- Job: the middle of a small four-wheel vehicle's frame. It joins the front and rear axle bays and holds the battery.
- Datum: centre of the underside; x along the vehicle, z up.
- Battery: 134 mm along y, 47 along x, 24 high, 0.39 kg, laid in from above.
- Bays: their walls face each other 78 mm apart, with a 5 mm spacer in front of each. Each joint has M3 bolts at y = 0, z = 10 and 30, and 4 mm spring pins at y = ±20, z = 20.
- Controller: stands on four M3 posts, 5.5 across flats, at x = ±27, y = -33.5 and 50, screwed from below.
- Load: up to 1.6 N m of bending at each joint.
- Users tie extra equipment to 4 mm holes at 10 mm pitch.
- Dust and wet grass; 1,000 a year.

Two spacers in a 78 mm gap leave 68 mm for the tray. I make it 140 mm wide, which gives 136 inside for the 134 mm pack. It is 2 mm 5052 sheet, turret-punched, folded up on all four sides and black anodised.

The walls are 38 mm high, so the upper bolt at 30 mm still has metal above it. They stop 5 mm short of each corner, so the folds never meet and nothing needs welding. The short ends fold first, then the long sides.

Floor and walls carry the 4 mm grid, and the spring pins use two of its holes on each side. Bolts and posts get 3.2 mm holes, because a 4 mm hole leaves little metal under an M3 head. The post holes end 1.4 mm from the start of the bend and would be pulled oval, so they are drilled after folding. Grid holes that would run into them are left out.

The model, in build123d:

```python
"""Battery tray."""

import math
from build123d import *

SHEET = 2
BEND_R = 2
GRID = 10  # mounting grid: 4 mm holes at 10 mm pitch
GRID_HOLE = 4
GRID_ROWS = range(-50, 51, GRID)
BAY_COLUMNS = range(-25, 26, GRID)
SCREW_HOLE = 3.2  # for M3, where a grid hole would leave too little under the head
TRAY_L = 68
TRAY_W = 140
TRAY_H = 38
TRAY_CORNER = 8
TRAY_RELIEF = 5
TRAY_ROWS = (10, 20, 30)
TRAY_BOLTS = (10, 30)  # above the tray's underside; the heads lie in the bays, where a straight driver reaches them
SINK_POSTS = [(x, y) for x in (-27, 27) for y in (-33.5, 50)]  # 47.6 clear between their corners


def outline(*corners):
    """A face through corners (x, y) or (x, y, radius)."""
    face = Face(Wire.make_polygon([c[:2] for c in corners]))
    for c in corners:
        if len(c) > 2:
            face = face.fillet_2d(c[2], [face.vertices().sort_by_distance((*c[:2], 0))[0]])
    return face if face.normal_at().Z > 0 else -face


def channel(length, height, t, r):
    """Section of a sheet bent to a U: its back lies on y = 0, its legs point to -y."""
    a, b = length / 2, length / 2 - t
    return outline((-a, -height), (-a, 0, r + t), (a, 0, r + t), (a, -height), (b, -height), (b, -t, r), (-b, -t, r), (-b, -height))


def wall_outline(width, height, r):
    """A flange seen square on: its root lies on y = 0, its free corners are round."""
    return outline((-width / 2, 0), (-width / 2, -height, r), (width / 2, -height, r), (width / 2, 0))


TRAY_COLUMNS = range(-60, 61, GRID)
TRAY_FLOOR_HOLES = [(x, y) for x in BAY_COLUMNS for y in TRAY_COLUMNS if all(math.dist((x, y), p) > GRID / 2 for p in SINK_POSTS)]
TRAY_BOLT_HOLES = [(0, z) for z in TRAY_BOLTS]
TRAY_SIDE_HOLES = [(y, z) for y in GRID_ROWS for z in TRAY_ROWS if (y, z) not in TRAY_BOLT_HOLES]
TRAY_END_HOLES = [(x, z) for x in range(-20, 21, GRID) for z in TRAY_ROWS]

with BuildPart() as tray:
    for section, face, span, width, holes in ((Plane.XZ, Plane.YZ, TRAY_L, TRAY_W, TRAY_SIDE_HOLES), (Plane.YZ, Plane.XZ, TRAY_W, TRAY_L, TRAY_END_HOLES)):
        with BuildPart():
            with BuildSketch(section):
                add(channel(span, TRAY_H, SHEET, BEND_R), rotation=180)
            extrude(amount=width / 2, both=True)
            with BuildSketch(face):
                add(wall_outline(width - 2 * TRAY_RELIEF, TRAY_H, TRAY_CORNER), rotation=180)
                with Locations(*holes):
                    Circle(GRID_HOLE / 2, mode=Mode.SUBTRACT)
            extrude(amount=span, both=True, mode=Mode.INTERSECT)
    with Locations(*TRAY_FLOOR_HOLES):
        Cylinder(GRID_HOLE / 2, 3 * SHEET, mode=Mode.SUBTRACT)
    with Locations(*SINK_POSTS):
        Cylinder(SCREW_HOLE / 2, 3 * SHEET, mode=Mode.SUBTRACT)
    with Locations(Plane.YZ), Locations(*TRAY_BOLT_HOLES):
        Cylinder(SCREW_HOLE / 2, 2 * TRAY_L, mode=Mode.SUBTRACT)

result = tray.part
```
